Design the intermediate shaft of a hand-cranked step-up gearbox. It takes power from a large spur gear and carries a worm wheel.

- Datum: the worm wheel's mid-plane, positive toward the rear.
- Bearings: 8 mm bores, from −38.2 to −26.2 in front and from 36 to 50 at the rear, where the bore is blind.
- Driving gear: 112 teeth, module 0.8, 20°, profile shift −0.4, from 7 to 20. Its axis is 49.6 mm away.
- Step-up at this mesh: 9.33 to 1.
- Worm wheel: 8 mm bore from −26 to 4, held by a 3 mm cross pin at −13.
- Worst case: a 25 N m jerk on the gear, which gives 560 N at the teeth and 2.7 N m here.
- About 650 rpm, splashed with oil.
- Fitted from the rear through an 18 mm hole.
- 1,500 a year.

A step-up of 9.33 from 112 teeth needs a 12-tooth pinion. That is too small for a separate bored gear on an 8 mm shaft, so I cut the teeth on the shaft itself. The material is case-hardening steel 16MnCr5, turned and hobbed.

Twelve standard teeth would be undercut; they need a shift of about 0.3. I use +0.4, which cancels the gear's −0.4 and keeps the 49.6 mm centres. The tips are cut back to 11.6 mm diameter, so the hard teeth keep some land.

The root is 8.24 mm across and the shaft 7.96 mm, so the hob runs out freely at both ends. The teeth run from 6 to 21, 1 mm past the gear on each side. The journals have 0.04 mm of play, and the rear end stops 0.3 mm short of the blind bore. A 3 mm cross hole at −13 takes the wheel's pin.

The model, in FreeCAD:

```python
"""Pinion shaft."""

import math
import FreeCAD as App
import Part
from FreeCAD import Vector

PLAY = 0.04  # running and bonded fits, off the shaft
MODULE, GEAR_N, PINION_N, SHIFT, BACKLASH = 0.8, 112, 12, 0.4, 0.08
WHEEL_N, STARTS, LEAD_ANGLE = 62, 4, 25  # steep enough for the wheel, a plain helical gear, to drive the worm
WHEEL_R = MODULE * WHEEL_N / 2 / math.cos(math.radians(LEAD_ANGLE))
WORM_R = MODULE * STARTS / 2 / math.sin(math.radians(LEAD_ANGLE))
CENTRES = MODULE * (GEAR_N + PINION_N) / 2
CRANK_X = -17.5
WHEEL_X = WHEEL_R + WORM_R
MESH = math.degrees(math.acos((WHEEL_X - CRANK_X) / CENTRES))
PINION_TURN = 180 / PINION_N + MESH * (1 + GEAR_N / PINION_N)
GEAR_Y = 7
GEAR_W = 13
WHEEL_PIN = 13
REAR_END_Y = 50


def polar(r, angle):
    return Vector(r * math.cos(math.radians(angle)), r * math.sin(math.radians(angle)), 0)


def teeth(count, tip, shift=0):
    """The section of an involute gear, with a tooth on +x."""
    angle = math.radians(20)
    pitch = MODULE * count / 2
    base, root = pitch * math.cos(angle), pitch - MODULE * (1.25 - shift)

    def involute(a):
        return math.tan(a) - a

    def half(r):
        thickness = MODULE * math.pi / 2 + 2 * shift * MODULE * math.tan(angle) - BACKLASH
        return math.degrees(thickness / 2 / pitch + involute(angle) - involute(math.acos(min(base / r, 1))))

    low, step = max(base, root), 360 / count
    middle = (low + tip) / 2
    edges = []
    for k in range(count):
        a = k * step
        tip_start, tip_end = polar(tip, a - half(tip)), polar(tip, a + half(tip))
        low_start, low_end = polar(low, a - half(low)), polar(low, a + half(low))
        gap = [polar(root, a + half(low)), polar(root, a + step - half(low))]
        if low > root:
            gap = [low_end, *gap, polar(low, a + step - half(low))]
        edges += [
            Part.Arc(low_start, polar(middle, a - half(middle)), tip_start).toShape(),
            Part.LineSegment(tip_start, tip_end).toShape(),
            Part.Arc(tip_end, polar(middle, a + half(middle)), low_end).toShape(),
            *Part.makePolygon(gap).Edges,
        ]
    return Part.Face(Part.Wire(edges))


PINION_TIP = MODULE * (PINION_N / 2 + 0.85 + SHIFT)  # shortened, to leave the hard teeth a land of 0.38
JOURNAL = 4 - PLAY / 2
PINION_Y = (GEAR_Y - 1, GEAR_Y + GEAR_W + 1)

pinion = (
    teeth(PINION_N, PINION_TIP, SHIFT)
    .extrude(Vector(0, 0, PINION_Y[1] - PINION_Y[0]))
    .translated(Vector(0, 0, PINION_Y[0]))
    .rotated(Vector(0, 0, 0), Vector(0, 0, 1), PINION_TURN)
)
pin_hole = Part.makeCylinder(3 / 2, 20, Vector(0, -10, -WHEEL_PIN), Vector(0, 1, 0))

shaft = Part.makeCylinder(JOURNAL, REAR_END_Y - 0.3 + 38, Vector(0, 0, -38))
shaft = shaft.makeChamfer(0.5, [e for e in shaft.Edges if isinstance(e.Curve, Part.Circle)])
shaft = shaft.fuse(pinion).cut(pin_hole).removeSplitter()

result = shaft
Part.show(result)
```
